- Rear piece of the floor in a gas purifier cabinet. Technicians stand on it (1 kN on one spot) and equipment is bolted through it. Indoors; 20 a year.
- Datum: the base's left and rear outer faces; x to the right, y forward, in mm. The base is 2,600 wide.
- Left, right and rear rails: 100 wide, top edges rounded to R9. The floor's top is level with theirs.
- Beams across, with flanges 150 wide, at y 400, 660 and 1,480. The next floor piece starts at y 1,480.
- M16 bolts into the beam at y 1,480: x 1,415 and 2,295, y 1,435.
- M8 bolts into the beam at y 400: (1,953, 350), (1,953, 450), (690, 374), (1,540, 374).
- M8 bolts with no beam below: (526, 750), (526, 850), (770, 740), (890, 740), (1,650, 275), (1,737, 225), (1,737, 575), (1,650, 525), (690, 274), (1,540, 274).

Two things set the thickness: a person between the beams, and bolts that have no beam under them. I take 6 mm S235 plate, 2,401 x 1,380.5 mm, cut by laser with all its holes.

The widest gap between flanges is 670 mm. With 1 kN in the middle, and a strip as wide as the gap carrying it, the plate sees 167 N·m / 4.0 cm³ = 42 MPa and sags about 2.5 mm. At 3 mm it would sag eight times as far.

Ten holes are tapped M8, where 6 mm gives almost five turns. They are tapped after welding, when the plate no longer moves. Over the beams the bolts must pass freely, so there are four 10 mm holes for M8 and two 18 mm holes for M16.

Three edges reach 0.5 mm over the rails, just far enough to touch their round corners, which leaves a groove for the weld. The front edge ends on the middle of a flange, so both floor pieces have 75 mm to rest on.

CAD program (CadQuery, mm):

```python
"""Rear floor.

Origin in the middle of the plate's underside; x to the right, y to the rear (the brief's y runs forward), z up.
The places below count from the base's left and front outer faces: y here is 5300 less the brief's y.
"""

from math import cos, radians, sin, sqrt
import cadquery as cq

WIDTH = 2600
LENGTH = 5300
BASE_W = 100
BEAM = 150
FLOOR_T = 6
FLOOR_EDGE = BASE_W - 0.5  # the plates land on the rails' round corners
LINE_D = 101.6
COLUMN_X, MID_Y, COLUMN_PITCH = 1780, 2480, 1800
COLUMN_Y = MID_Y + COLUMN_PITCH / 2
LEG_OFF = 440
FOOT_BOLT = (75, 45)
HEADER_X = 450
REAR_Y = 4900
FILTER_D = 324
STAND = 50
STAND_LEG = (50, 25, 4)
STAND_BOLT = 50
STAND_Y = 4500
FILTER_LEGS = (0, 120, 240)
BYPASS_STAND_X = (690, 1540)
LADDER_X = 830
LADDER_Y = 4530
LADDER_BOLTS = ((-60, 30), (60, 30))

y0, y1 = COLUMN_Y + LEG_OFF, LENGTH - FLOOR_EDGE

# Stand feet: x, y and the direction of the bolt pair
reach = sqrt((FILTER_D / 2) ** 2 - (STAND_LEG[0] / 2 - STAND_LEG[2]) ** 2)
foot_r = reach + STAND_LEG[1] / 2  # channel legs whose toes lie on the filter's shell
feet = [(HEADER_X + (LINE_D + STAND) / 2, STAND_Y, 90)]
feet += [(COLUMN_X + foot_r * cos(radians(a)), REAR_Y + foot_r * sin(radians(a)), a + 90) for a in FILTER_LEGS]
feet += [(x, REAR_Y + (LINE_D + STAND) / 2, 90) for x in BYPASS_STAND_X]
stand_bolts = [
    (x + s * cos(radians(a)), y + s * sin(radians(a)))
    for x, y, a in feet
    for s in (-STAND_BOLT, STAND_BOLT)
]

into_beams = [b for b in stand_bolts if abs(b[1] - REAR_Y) < BEAM / 2]
bolts = {
    18: [(COLUMN_X + dx + FOOT_BOLT[0], y0 + FOOT_BOLT[1]) for dx in (-LEG_OFF, LEG_OFF)],
    10: into_beams,
    8: [b for b in stand_bolts if b not in into_beams] + [(LADDER_X + x, LADDER_Y + y) for x, y in LADDER_BOLTS],
}

result = cq.Workplane("XY").box(WIDTH - 2 * FLOOR_EDGE, y1 - y0, FLOOR_T, centered=(True, True, False))
for d, spots in bolts.items():
    result = (
        result.faces(">Z")
        .workplane(origin=(0, 0, FLOOR_T))
        .pushPoints([(x - WIDTH / 2, y - (y0 + y1) / 2) for x, y in spots])
        .hole(d)
    )
```
